A robot vacuum's dust bin holds its filters in an upright slot, 48.1 high and 70 wide at its foot, closed by the lid. The slot's moulded sides have draft, and stand 70.9 apart at the top. Air passes first through a framed mesh, then through the piece wanted here, then through a pleated paper filter.

Between mesh and paper filter there are 3 mm at half height, 2.5 at the foot and 3.5 at the top, again because of draft. This piece should catch the coarse dust before it clogs the paper. It should also push the paper filter rearward onto a soft seal round the outlet, since nothing else holds it there. No dust may pass round its edges.

The owner takes it out, knocks or rinses it clean and puts it back, with no tools and no right way round to remember. Yearly need: 300,000, plus spares.

Filtering, sealing and pressing can all come from one block of open foam that is larger than its space. It is 4 thick in a gap of 3 mm at half height, so it is squeezed by a quarter there, by three eighths at the foot and by an eighth at the top, and acts as the spring that holds the paper filter on its seal.

Its face measures 71.5 × 49.6. The slot therefore squeezes it by 1.5 in height, and in width by 1.5 at the foot and still 0.6 at the top, and its edges close against the walls without a frame or glue. Much more would make it buckle as the owner pushes it in.

The shape is a plain rectangle with 1 mm corners, the same from both sides and either way up, so it can't be put in wrongly. It is cut from sheet on a steel-rule die. That is cheap enough to send as a spare.

The model, in build123d:

```python
"""Filter foam. Larger than its slot; it catches the coarse dust, and presses the fine filter onto its seal.

Drawn lying flat: x runs across the bin, y is the height above the floor that the robot stands on, and z is the thickness.
"""

from build123d import *

ADD = Mode.ADD
DRAFT = 0.6
BIN_Z = (18.5, 69)
BIN_T = 2.4
FILTER_X = 35
FILTER_STACK = (8, 3, 1)
FILTER_SQUEEZE = 1


def outline(*corners):
    """A polygon; a third number rounds that corner."""
    points = [corner[:2] for corner in corners]
    if sum(a[0] * b[1] - a[1] * b[0] for a, b in zip(points, points[1:] + points[:1])) < 0:
        points.reverse()
    with BuildSketch() as plan:
        Polygon(*points, align=None)
        for x, y, *radius in corners:
            if radius and radius[0]:
                fillet(plan.vertices().sort_by_distance((x, y))[0], radius[0])
    return plan.sketch


def rect(x0, x1, y0, y1, r=0):
    return outline((x0, y0, r), (x1, y0, r), (x1, y1, r), (x0, y1, r))


def drawn(plans, z0, z1, draft=DRAFT, on=Plane.XY):
    """Plans extruded from z0, where they have their size, to z1, narrowing by the draft."""
    faces = [face for plan in (plans if isinstance(plans, list) else [plans]) for face in plan.faces()]
    faces = [on.offset(z0).location * (face if face.normal_at().Z * (z1 - z0) > 0 else -face) for face in faces]
    return [extrude(face, abs(z1 - z0), taper=draft, mode=Mode.PRIVATE) for face in faces]


def prism(plans, z0, z1, mode=ADD, draft=DRAFT, on=Plane.XY):
    return add(drawn(plans, z0, z1, draft, on), mode=mode)


def slab(plans, z0, z1, mode=ADD, on=Plane.XY):
    """Plans extruded without draft."""
    return prism(plans, z0, z1, mode, 0, on)


FILTER_Z = (BIN_Z[0] + BIN_T, BIN_Z[1] - 0.1)


def filter_plan(inset=0):
    return rect(inset - FILTER_X + 0.05, FILTER_X - 0.05 - inset, FILTER_Z[0] + inset, FILTER_Z[1] - inset, 1)


with BuildPart() as foam:
    slab(filter_plan(-0.8), 0, FILTER_STACK[1] + FILTER_SQUEEZE)

result = foam.part
```
